- A slipping brake in a robot's wrist joint is squeezed by a wave spring. This part spreads the spring's force: one under the spring, onto a friction lining, and one over it, under three screw heads.
- Both places should take the same part: 1,800 a year.
- The spring is Ø35 outside, Ø29.5 inside, and presses with 60 N.
- The lining is a ring from Ø31 to Ø36 and wears by up to 0.5; the lower part must follow it down.
- Everything is centred on a hub boss of Ø22.
- Three M2 screws stand on a Ø27 circle, 120° apart. They also turn the lower part with the hub, against up to 0.43 N m.
- A fixed cover surrounds the parts at Ø36.6.
- Dry, with some lining dust.

Both places need a flat ring with three holes, so one laser-cut blank serves for both. Tumbling takes off the burr, which would otherwise cut into the lining.

The outside is Ø36, which covers the whole lining and lies 0.3 off the fixed cover when centred. The Ø22.4 bore clears the boss by 0.2 a side, so a plate that sits fully to one side is still 0.1 off the cover. The holes are Ø2.4, so the lower plate slides down the M2 screws as the lining wears.

One millimetre is enough. The screws turn the plate with 0.43 / (3 × 0.0135) = 11 N each, about 5 MPa on a 2 × 1 mm edge, and each head carries only a third of the 60 N. Stainless 304 keeps the rubbing face free of rust without a coating, which would wear off.

The model, in CadQuery:

```python
"""Small slip plate."""

import cadquery as cq

CLEAR = {2: 2.4, 2.5: 2.9, 3: 3.4, 4: 4.5, 5: 5.5, 8: 9}
disc_r = 18
slip_screw = (2, 6)
slip_circle = 13.5
slip_thick = 1
hub_r = 11

result = (
    cq.Workplane("XY")
    .circle(disc_r)
    .circle(hub_r + 0.2)
    .polarArray(slip_circle, 0, 360, 3)
    .circle(CLEAR[slip_screw[0]] / 2)
    .extrude(slip_thick)
)
```
